Two upright steel plates at the rear of a motorised armchair each carry a gearbox and drive wheel on their outer side. Their inner faces are 300.9 mm apart, and each wheel's centre plane stands 115.5 mm outside its plate's inner face. A horizontal 7.9 mm steel plate already joins them, but alone it would let the wheels splay.

Design the cross member that stiffens the pair. It lies directly under the horizontal plate, square to the uprights. The uprights offer it an area 30 mm deep and 33 mm fore and aft.

Both wheels push up together, with up to 1.3 kN each over bumps. The assembly is powder coated and used indoors. 200 a year.

Each wheel bends its end of the member with 1.3 kN x 0.1155 m = 150 N·m. The two moments balance, so the bending is the same along the whole length and a constant section suits it.

A 25 x 25 x 3 square tube in S355 has a section modulus of about 1,400 mm³ at its vent hole. Even with no help from the plate above, it sees 107 MPa. It fits the area on the uprights and leaves a margin round it for the weld, and its flat top lies against the horizontal plate.

It is sawn square to 300.9 mm and welded at both ends. That seals it, so a 4 mm hole in the underside lets hot air out during welding and coating.

The part in build123d (millimetres):

```python
"""Motor tube."""

import math
from build123d import *

T10 = 9.53
WALL = 2
BASE_WALL = 3
INSIDE_R = 1
ON = (Align.CENTER, Align.CENTER, Align.MIN)
RAIL = 25
RAIL_Y = 172.5
RAIL_IN = RAIL_Y - RAIL / 2
CASE_Z = RAIL_IN


def tube(width, height, start, end, mitres=(0, 0), holes=(), wall=WALL):
    """Square tube along x, wide in y. holes: (mouth, direction, diameter, depth)."""
    with BuildPart() as part:
        with BuildSketch(Plane.YZ.offset(start - width)):
            RectangleRounded(width, height, wall + INSIDE_R)
            RectangleRounded(width - 2 * wall, height - 2 * wall, INSIDE_R, mode=Mode.SUBTRACT)
        extrude(amount=end - start + 2 * width)
        for x, mitre, way in ((start, mitres[0], 1), (end, mitres[1], -1)):
            split(bisect_by=Plane((x, 0, 0), z_dir=(way, -way * math.tan(math.radians(mitre)), 0)))
        for mouth, direction, diameter, depth in holes:
            with Locations(Plane(mouth, z_dir=direction)):
                Cylinder(diameter / 2, depth, align=ON, mode=Mode.SUBTRACT)
    return part.part


def vented(side, start, end, **more):
    """A square tube whose ends get welded shut, with a vent hole in its underside"""
    return dict(width=side, height=side, start=start, end=end, holes=[(((start + end) / 2, 0, -side / 2), (0, 0, 1), 4, 5)], **more)


MOTOR_TUBE = vented(RAIL, T10 - CASE_Z, CASE_Z - T10, wall=BASE_WALL)

result = tube(**MOTOR_TUBE)
```
